180 a year are needed of a shaft that links a gear motor to a small propeller in sea water, at 3,300 rpm and up to 0.13 N m, both ways. Distances run aft from the thruster's seating face. The motor's coupling has a slot 2.1 wide, open from -2 to 2. Two ball bearings, 6 x 10 x 3, begin at 10 and 21, and the shaft must pass thrust to both. Two lip seals for a 5 mm shaft fill 26.5 to 31.5. The propeller's hub runs from 33 to 44, with a 4.2 mm bore and a slot for a 1.5 mm cross pin at 35. An M3 lock nut and a 0.5 mm washer keep it on, but mustn't clamp the hub. Axial load is 13 N of thrust plus water pressure at 50 m. Seals and bearings must go on without damage.

The seal track runs wet in sea water, so the shaft is 316 stainless, turned, with the journals and track ground. It steps down toward the propeller: 6 mm at the bearings, 5 at the seals, 4 in the hub and M3 at the end. No bearing touches the seal track, and no working lip lies on the pin hole or thread. The seals pass both on their way in from the propeller's end, so they go on before the pin, over a thin fitting sleeve that covers the thread and the hole's edges.

A 7 mm collar fills the 8 mm between the bearings and passes thrust to either one. Going ahead it carries 13 N plus 0.5 MPa on the 5 mm track, 23 N together.

The front end has a tang 1.9 thick and 5 long, loose enough in the coupling's slot to forgive a small misalignment. At 0.13 N m it sees about 36 MPa in shear. The washer seats on a shoulder at 44.1, so the nut can be tight while the hub keeps 0.1 mm of play and the pin drives it.

The part in CadQuery (millimetres):

```python
"""Propeller shaft."""

import cadquery as cq

CONE_L = 32
BEARING_W = 3
BEARING_YS = (10, 21)
TANG_W = 1.9
TANG_L = 5
JOURNAL_D, TRACK_D, SHAFT_D, SHAFT_THREAD_D = 6, 5, 4, 3  # the shaft steps down aft: no bearing touches the seal track, and no seal runs on the pin hole or thread
SHAFT_FRONT = -1.5
SHAFT_END = 50
COLLAR_D = 7
HUB_PLAY = 0.1
DRIVE_PIN_D = 1.5
DRIVE_PIN_Y = 35
HUB_Y = 33
HUB_L = 11


def turned(points):
    return cq.Workplane("XY").polyline(points).close().revolve(360, (0, 0, 0), (0, 1, 0))


def groove(y0, y1, r, land):
    """A groove from y0 to y1 with its floor at r, in a face of radius land."""
    mouth = land + (0.3 if land > r else -0.3)
    return turned([(r, y0), (mouth, y0), (mouth, y1), (r, y1)])


SIDES = (1, -1)
BEARING_FLOOR = BEARING_YS[1] + BEARING_W
COLLAR_YS = (BEARING_YS[0] + BEARING_W, BEARING_YS[1])
SHAFT_SHOULDER = HUB_Y + HUB_L + HUB_PLAY  # the nut's washer seats here, so that the hub isn't crushed on its pin
SHAFT_NOSE = [(SHAFT_D / 2 - 0.3, SHAFT_FRONT), (SHAFT_D / 2, SHAFT_FRONT + 0.3), (SHAFT_D / 2, BEARING_YS[0] - 0.5), (JOURNAL_D / 2 - 0.3, BEARING_YS[0] - 0.5)]
SHAFT_JOURNALS = [(JOURNAL_D / 2, BEARING_YS[0] - 0.2), (JOURNAL_D / 2, COLLAR_YS[0]), (COLLAR_D / 2, COLLAR_YS[0]), (COLLAR_D / 2, COLLAR_YS[1]), (JOURNAL_D / 2, COLLAR_YS[1]), (JOURNAL_D / 2, BEARING_FLOOR - 0.1)]
SHAFT_TRACK = [(TRACK_D / 2, BEARING_FLOOR + 0.4), (TRACK_D / 2, CONE_L - 0.3)]
SHAFT_TAIL = [(SHAFT_D / 2, HUB_Y), (SHAFT_D / 2, SHAFT_SHOULDER), (SHAFT_THREAD_D / 2, SHAFT_SHOULDER), (SHAFT_THREAD_D / 2, SHAFT_END - 0.35), (SHAFT_THREAD_D / 2 - 0.35, SHAFT_END)]
SHAFT_RELIEF = (SHAFT_SHOULDER, SHAFT_SHOULDER + 0.9, 1.15)

tang_flats = (
    cq.Workplane("YZ")
    .pushPoints([(SHAFT_FRONT, side * (TANG_W + SHAFT_D) / 2) for side in SIDES])
    .rect(2 * TANG_L, SHAFT_D)
    .extrude(SHAFT_D, both=True)
)
pin_hole = (
    cq.Workplane("XY")
    .center(0, DRIVE_PIN_Y)
    .circle((DRIVE_PIN_D + 0.05) / 2)
    .extrude(SHAFT_D, both=True)
)

shaft = (
    turned(SHAFT_NOSE + SHAFT_JOURNALS + SHAFT_TRACK + SHAFT_TAIL + [(0, SHAFT_END), (0, SHAFT_FRONT)])
    .cut(groove(*SHAFT_RELIEF, SHAFT_THREAD_D / 2))
    .cut(tang_flats)
    .cut(pin_hole)
)

result = shaft
```
